- Grips one end of an HTD 5M belt, 15 mm wide, from its toothed side, under a carriage.
- Above it is a holder, 25 mm long and 23 mm wide where it faces the clamp, with four pads 1.5 mm high that straddle the belt. The belt's back is 1.55 mm thick.
- Two M2.5 screws come down through the holder, 9.1 mm either side of the belt's middle and halfway along it, and pull the clamp up against the pads.
- It travels in a rail channel 24 mm wide, whose floor lies 6.4 mm below the pads' ends. It mustn't touch.
- Pull: 105 N from the motor, on top of the belt's setting tension.
- 1,200 a year.

The belt's teeth carry the pull, so the clamp has five grooves at 5 mm pitch: 105 N is 21 N a tooth, plus the setting tension. Each groove is 3 mm wide and 2.1 mm deep, a close fit round the teeth. The pads are 0.05 mm lower than the belt's back is thick, so tightening pinches the back and shuts the teeth in.

The channel limits the rest. At 23 mm wide and 5.5 mm thick the clamp clears it by 0.5 mm a side and 0.9 mm below.

The middle groove crosses both screw holes and leaves as little as 3.4 mm of M2.5 thread. That is why the clamp is steel, S235, and not aluminium. It is milled from bright flat, and the grooves run straight across so that one pass cuts each.

The model, in CadQuery:

```python
"""Belt clamp. y runs along the belt; z = 0 is the rail's underside, 41.9 mm below the pads' ends."""

import cadquery as cq

AXIS_Z = 30.5
BELT_PITCH = 5
GROOVE_AT = 10.8
HOLDER_L = 25
CLAMP_W, CLAMP_T, CLAMP_TOP, CLAMP_GROOVE_D, CLAMP_GROOVES = 23, 5.5, 41.9, 3, 5
CLAMP_SCREW_X = 9.1
SIDES = (-1, 1)

clamp = (
    cq.Workplane("XY", origin=(0, 0, CLAMP_TOP))
    .rect(CLAMP_W, HOLDER_L)
    .extrude(-CLAMP_T)
    .pushPoints([(s * CLAMP_SCREW_X, 0) for s in SIDES])
    .hole(2.5)
)
grooves = (
    cq.Workplane("YZ", origin=(0, 0, AXIS_Z + GROOVE_AT + 1))
    .rarray(BELT_PITCH, 1, CLAMP_GROOVES, 1)
    .slot2D(2 + CLAMP_GROOVE_D, CLAMP_GROOVE_D, 90)
    .extrude(CLAMP_W, both=True)
)

result = clamp.cut(grooves)
```
